This piece joins a small geared motor to a machine and holds its output bearings. Distances run forward from the motor's face, in mm.

- Machine: 60 H7 bore, plate face at 10, four M5 on 72 at 0°; or 44 H7 bore, plate face at 34, four M4 on 53 at 45°.
- Motor: spigot 55.98 by 3; four M4 from behind on 70 at 45°, reaching 9.
- Ring gear: 49.98 across, from 4 to 14; on 44, four M3 at 0° and one 3 mm dowel at 45°.
- Bearings: two, 37 by 7, 5.5 apart, the front one ending at 39.5; behind them a 0.2 shim and a 1.5 snap ring.
- Turning table: neck 33 across, boss 36 from 41.5, rim 43 from 44.3.

Loads are 382 N sideways at 47.5, 98 N rearward, and 5.4 N m on the ring gear. Grease inside, IP30 outside. 3,000 a year.

Nearly every surface here locates something, so I turn the piece from 6061-T6 bar; a casting would need the same cuts. All bores but the front mouth step down from the rear, so register, gear bore and bearing seat can be cut in one clamping.

The seat is 36.98, a 0.02 press for the rings, and ends on a 34 bore that touches only the outer ring. The gear bore is 50.00, a slip fit, so the gear does not swell the 60 pilot around it. Both pilots are turned 0.015 under nominal. At their feet a groove 0.5 wide lets the machine's plate seat flat.

The flange is 82 across and 10 thick, tapped right through for M5 and M4, so the motor's screws get more than 8 mm of thread. At the front a 37 bore surrounds the table's boss with 0.5 all round. The nose ends at 44, 0.3 short of the rim, and that stepped gap keeps grease in.

The model, in CadQuery:

```python
"""Housing."""

import math
import cadquery as cq

EDGE = 0.3  # edge break and lead-in
FINE_EDGE = 0.2
PIN_TIGHT = 0.02
SEAT_TIGHT = 0.02
PITCH = {2.5: 0.45, 3: 0.5, 4: 0.7, 5: 0.8}  # ISO metric coarse
DRILL_POINT = 118
FLANGE_D, FLANGE_T, FLANGE_EDGE = 82, 10, 0.5
BODY_PILOT_D, BODY_D, SHOULDER_Z = 60, 59.5, 34
NOSE_PILOT_D, NOSE_D, NOSE_Z = 44, 43, 44
PILOT_L, PILOT_UNDER = 3, 0.015  # both pilots are 0 to -0.025, for H7 bores
RELIEF_W, RELIEF_DEPTH = 0.5, 0.2
MOUNT_M, MOUNT_PCD = 5, 72
MOTOR_M, MOTOR_PCD = 4, 70
SHOULDER_M, SHOULDER_PCD, SHOULDER_THREAD = 4, 53, 8
DIAGONAL = 45
REGISTER_D, REGISTER_L = 56, 3.5  # centres the motor
TABLE_T = 3.2
TABLE_FACE_Z = 47.5
TABLE_BOSS_D = 36
TABLE_BOSS_T = 2.8
MAZE_GAP = 0.5
OUTPUT_BEARING = (25, 37, 7)  # 6805, clearance C3: bore, outside, width
OUTER_LAND_D = 34
BEARING_STOP_Z = 39.5
SPACER_T = 5.5
SHIM_T = 0.2
SNAP_T = 1.5
SNAP_GROOVE_D = 38.2
SNAP_GROOVE_W = 1.6
FRONT_BEARING_Z = BEARING_STOP_Z - OUTPUT_BEARING[2]
REAR_BEARING_Z = FRONT_BEARING_Z - SPACER_T - OUTPUT_BEARING[2]
SNAP_Z = REAR_BEARING_Z - SHIM_T - SNAP_T
RING_D, RING_Z, RING_W = 50, 4, 10
RING_M = 3
RING_SCREWS = 4
RING_SCREW_R = 22
RING_THREAD = 7
DOWEL_D = 3
RING_DOWEL_IN = 5


def tan(angle):
    return math.tan(math.radians(angle))


def turn(point, angle):
    c, s = math.cos(math.radians(angle)), math.sin(math.radians(angle))
    return (point[0] * c - point[1] * s, point[0] * s + point[1] * c)


def polar(radius, angle):
    return turn((radius, 0), angle)


def contour(steps, inside=False):
    """A turned contour as (radius, z) points, with its chamfers cut."""
    face = 1 if inside else -1
    corners = [(d / 2, z, rest[0] if rest else 0) for d, z, *rest in steps]
    with_faces = [(corners[0][0] + face, corners[0][1]), *corners, (corners[-1][0] + face, corners[-1][1])]
    points = []
    for before, (r, z, size), after in zip(with_faces, corners, with_faces[2:]):
        for other in (before, after) if size else ():
            length = math.hypot(other[0] - r, other[1] - z)
            points.append((r + (other[0] - r) * size / length, z + (other[1] - z) * size / length))
        if not size:
            points.append((r, z))
    return points


def half_section(outside, inside):
    """The half section of a turned piece, to be revolved about z."""
    return cq.Workplane("XZ").polyline([*contour(outside), *contour(inside, True)[::-1]]).close()


def plain(d, length, edge=EDGE):
    return [(d, 0, edge), (d, length, edge)]


def tap_drill(m):
    return m - PITCH[m]


def drilled_depth(m, thread):
    return thread + 3 * PITCH[m]


def ream_drill(d):
    return round(d - 0.2, 1)


def reamed_depth(depth):
    return depth + 0.6


def hole(d, depth, drill=None, drilled=None, mouth=FINE_EDGE, flat=False):
    """A hole down from z = 0 with a chamfered mouth; with drill, the pilot hole and its point or flat floor below it."""
    wall = [(d / 2 + mouth, 0), (d / 2, -mouth)] if mouth else [(d / 2, 0)]
    floor = [(drill / 2, -depth), (drill / 2, -drilled), (0, -drilled - (0 if flat else drill / 2 / tan(DRILL_POINT / 2)))] if drill else [(0, -depth)]
    profile = cq.Workplane("XZ").polyline([(0, 0), *wall, (d / 2, -depth), *floor]).close()
    return profile.revolve(360, (0, 0, 0), (0, 1, 0)).val()


def tapped(m, thread):
    return hole(m, thread, tap_drill(m), drilled_depth(m, thread))


def reamed(d, depth):
    return hole(d, depth, ream_drill(d), reamed_depth(depth))


def from_above(z):
    return cq.Workplane("XY", origin=(0, 0, z))


def from_below(z):
    return cq.Workplane(cq.Plane((0, 0, z), (1, 0, 0), (0, 0, -1)))


def circle_of(cutter, plane, radius, count, start=0):
    """Copies of a cutter on a bolt circle."""
    return plane.polarArray(radius, start, 360, count).eachpoint(lambda loc: cutter.moved(loc), True)


MAZE_Z = TABLE_FACE_Z - TABLE_T - TABLE_BOSS_T
BODY_LAND_D, NOSE_LAND_D, BEARING_SEAT_D = BODY_PILOT_D - PILOT_UNDER, NOSE_PILOT_D - PILOT_UNDER, OUTPUT_BEARING[1] - SEAT_TIGHT
HOUSING_OUTSIDE = [*plain(FLANGE_D, FLANGE_T, FLANGE_EDGE), (BODY_LAND_D, FLANGE_T), (BODY_LAND_D, FLANGE_T + PILOT_L),
                   (BODY_D, FLANGE_T + PILOT_L + (BODY_PILOT_D - BODY_D) / 2), (BODY_D, SHOULDER_Z, EDGE), (NOSE_LAND_D, SHOULDER_Z), (NOSE_LAND_D, SHOULDER_Z + PILOT_L),
                   (NOSE_D, SHOULDER_Z + PILOT_L + (NOSE_PILOT_D - NOSE_D) / 2), (NOSE_D, NOSE_Z, EDGE)]
HOUSING_INSIDE = [(REGISTER_D, 0, EDGE), (REGISTER_D, REGISTER_L), (RING_D, REGISTER_L, 2 * EDGE), (RING_D, RING_Z + RING_W), (BEARING_SEAT_D, RING_Z + RING_W, 2 * EDGE),
                  (BEARING_SEAT_D, BEARING_STOP_Z), (OUTER_LAND_D, BEARING_STOP_Z, FINE_EDGE), (OUTER_LAND_D, MAZE_Z - MAZE_GAP), (TABLE_BOSS_D + 2 * MAZE_GAP, MAZE_Z - MAZE_GAP),
                  (TABLE_BOSS_D + 2 * MAZE_GAP, NOSE_Z, EDGE)]
RELIEFS = [(BODY_PILOT_D, FLANGE_T), (NOSE_PILOT_D, SHOULDER_Z)]
RING_DOWEL_AT = polar(RING_SCREW_R, DIAGONAL)

housing = half_section(HOUSING_OUTSIDE, HOUSING_INSIDE).revolve(360, (0, 0, 0), (0, 1, 0))
for d, z in RELIEFS:  # a mounting plate seats flat past these
    housing = housing.cut(from_above(z).circle((d + 1) / 2).circle(d / 2 - RELIEF_DEPTH).extrude(RELIEF_W))
# snap ring groove
housing = housing.cut(from_above(SNAP_Z).circle(SNAP_GROOVE_D / 2).extrude(SNAP_GROOVE_W))
for plane in (from_above(FLANGE_T), from_below(0)):
    housing = housing.cut(circle_of(hole(MOUNT_M, FLANGE_T), plane, MOUNT_PCD / 2, 4))
    housing = housing.cut(circle_of(hole(MOTOR_M, FLANGE_T), plane, MOTOR_PCD / 2, 4, DIAGONAL))
housing = housing.cut(circle_of(tapped(SHOULDER_M, SHOULDER_THREAD), from_above(SHOULDER_Z), SHOULDER_PCD / 2, 4, DIAGONAL))
housing = housing.cut(circle_of(tapped(RING_M, RING_THREAD), from_below(RING_Z + RING_W), RING_SCREW_R, RING_SCREWS))
dowel_hole = reamed(DOWEL_D - PIN_TIGHT, RING_DOWEL_IN).moved(from_below(RING_Z + RING_W).plane.location)
housing = housing.cut(cq.Workplane(obj=dowel_hole).translate((*RING_DOWEL_AT, 0)))

result = housing
```
